The shoulder drum of a desktop haptic arm needs a lid over its open side. The lid hides screws, a rope end and a cable, and a technician takes it off to service them. It sits in a round recess 81.6 mm across and 4 mm deep; the centre of the recess floor is the datum. The floor has four 5.2 mm holes on a 28 mm radius, at 66, 138, 222 and 294 degrees, through 2 to 3.5 mm of plastic. Screw heads within 12 mm of the centre rise 3.3 mm above the floor, and a cable runs in to the centre at up to 4 mm. A 4 mm wide notch in the recess wall at 0 degrees admits a blade. It also cuts 1 mm into the floor, in to a radius of 38.5 mm, so that the blade gets under the lid's edge. It sees only handling, indoors. The yearly need is 1,000.

The lid carries no load, but it must come off and go back without tools beyond a blade. I mould it in ABS, which is tough enough for pegs that are pressed in again and again.

It is 81 mm across, 0.3 mm clear of the recess all round, and its skirt stands on the floor. A flat lid level with the rim would touch the cable, so the top is domed by 2 mm. With a 1.6 mm wall that leaves about 0.4 mm over the cable at the centre.

Four pegs with three crush ribs each hold it in the holes. Only the first peg fits its hole closely. The other three are 0.6 mm thinner and touch with their ribs alone, so small errors in hole spacing do no harm. The pegs are cored, to keep sink marks off the visible face. Wider bosses above the pegs, with 2.6 mm cores, would meet the 1.6 mm dome with a wall of 1.8 mm, where about 1 mm is the most. So the pegs run up to the dome at their own width, with only draft added. The crush ribs run up with them, because ribs that ended at the floor would catch in the mould. The cores are 3.6 mm in the first peg and 3.4 mm in the others, and reach the dome's underside. That leaves walls of 0.8 to 1 mm there, and 1.1 mm at most through a rib. The gate is on the skirt, out of sight.

The model, in CadQuery:

```python
"""Hub cap. Z points out of the recess along the drum's axis; the recess floor, the brief's datum, lies at z = 29."""

import math
import cadquery as cq

WALL, THIN_WALL = 2, 1.6  # mouldings
DRAFT = 1
DRUM_R = 43
DRUM_DOME = 2
DRUM_RIGHT = 33
RIB_GRIP = 0.15
HUB_WEB = 27
HUB_HOLES, HUB_HOLE_R, HUB_HOLE_D = (66, 138, 222, 294), 28, 5.2  # the pegs' angles and radius, and the diameter of their holes
CAP_LEAD = 0.6


def polar(r, angle):
    return (r * math.cos(math.radians(angle)), r * math.sin(math.radians(angle)))


def lean(length, angle):
    return length * math.tan(math.radians(angle))


def post(d, z0, z1, at, draft):
    """A round that is d across at z0 and runs to z1; draft narrows it on the way."""
    high = abs(z1 - z0)
    return cq.Solid.makeCone(d / 2, d / 2 - lean(high, draft), high, cq.Vector(*at, z0), cq.Vector(0, 0, z1 - z0))


def ribbed_peg(hole_d, root, length, at, top, room=0.06):
    """A peg that points down from top and enters its hole at root, with three crush ribs and a lead-in. room: how much thinner than its hole it is between the ribs."""
    rib = (
        cq.Workplane("XZ")
        .polyline([(0, top), (0.45 + lean(top - root, 0.6), top), (0.43, root - length + 0.7), (0.2, root - length + 0.1), (0, root - length + 0.1)])
        .close()
        .revolve(360, (0, 0, 0), (0, 1, 0))
        .rotate((0, 0, 0), (0, 0, 1), 200)
    )
    peg = cq.Workplane(obj=post(hole_d - room + 2 * lean(top - root, DRAFT), top, root - length, at, DRAFT))
    for k in range(3):
        x, y = polar((hole_d + RIB_GRIP) / 2 - 0.45, 30 + 120 * k)
        peg = peg.union(rib.translate((at[0] + x, at[1] + y, 0)))
    return peg


def domed(skirt, rise):
    """An outline of (radius, height) revolved, taken from its last point to the axis along a sphere."""
    r, z = skirt[-1]
    radius = (r * r + rise * rise) / (2 * rise)
    at = lambda x: (x, z + rise - radius + math.sqrt(radius ** 2 - x * x))
    return (
        cq.Workplane("XZ")
        .polyline(skirt)
        .threePointArc(at(r / 2), at(r / 20))
        .lineTo(0, at(r / 20)[1])
        .close()
        .revolve(360, (0, 0, 0), (0, 1, 0))
    )


def cap(radius, seat, rim, rise, wall):
    """A domed cap with a skirt that stands on seat."""
    outer = domed([(0, seat), (radius - 0.3, seat), (radius, seat + CAP_LEAD), (radius - 0.06, rim)], rise)
    outer = outer.edges(cq.selectors.NearestToPointSelector((0, 0, rim))).fillet(0.5)
    return outer.cut(domed([(0, seat - 1), (radius - wall + 0.05, seat - 1), (radius - wall - 0.05, rim - wall + 0.2)], rise - 0.2))


hub_cap = cap(DRUM_R - WALL - 0.5, HUB_WEB + WALL, DRUM_RIGHT, DRUM_DOME, THIN_WALL)
for k, angle in enumerate(HUB_HOLES):  # the first peg places the cap; the others touch with their ribs only
    at = polar(HUB_HOLE_R, angle)
    hub_cap = hub_cap.union(ribbed_peg(HUB_HOLE_D, HUB_WEB + WALL, WALL + 0.6, at, DRUM_RIGHT, room=0.6 if k else 0.04))
    hub_cap = hub_cap.cut(post(3.4 if k else 3.6, HUB_WEB - 1, DRUM_RIGHT - 0.5, at, DRAFT))  # up to the dome's underside, against sink marks

result = hub_cap
```
